A hand clamp on a lift cart's deck holds a scooter's frame down, and this foot joins the clamp's upright to the deck so that it can be taken off from above. The upright is a steel plate 56 mm long and 9.5 mm thick that stands along the middle of the foot; underneath is a 7.9 mm steel deck plate. In use the clamp pulls upward with 2.2 kN, 55 mm ahead of the foot's centre and 8.8 mm to one side of it, because the clamp is bolted to the upright's side face. It works indoors among bare hands and oily parts, and 40 feet are needed a year.

The pull is outside the foot, so it tips as well as lifts. I use four M8 screws, 52 mm apart along the pull and 38 mm across. The front pair then takes 2,200 / 2 + 2,200 x 55 / 52 = 3.4 kN, or 1.7 kN a screw. The pull's sideways offset adds up to 2,200 x 8.8 / 38 = 0.5 kN to the front screw on the clamp's side. That one takes 2.2 kN, which the thread in the deck plate can hold.

Across the foot, each screw is 14 mm from the upright's face. On a strip 36 mm wide and 6.35 mm thick 2.2 kN gives about 130 MPa, so S235 plate is enough. The same spacing leaves nearly 8 mm between screw head and upright for the weld.

The plate measures 72 x 56 mm, with 8 mm corner radii for the hands. It is laser-cut with its four 9 mm holes, welded to the upright and then zinc plated.

The model, in CadQuery:

```python
"""Clamp foot."""

import cadquery as cq

T6 = 6.35
CLEARANCE_HOLE = {3: 3.4, 4: 4.5, 5: 5.5, 6: 6.6, 8: 9, 10: 11}
FOOT_SIZE, FOOT_HOLES = (72, 56), (52, 38)

foot = (
    cq.Workplane("XY")
    .rect(*FOOT_SIZE)
    .extrude(T6)
    .edges("|Z")
    .fillet(8)
    .faces(">Z")
    .workplane(origin=(0, 0, T6))
    .rarray(*FOOT_HOLES, 2, 2)
    .hole(CLEARANCE_HOLE[8])
)

result = foot
```
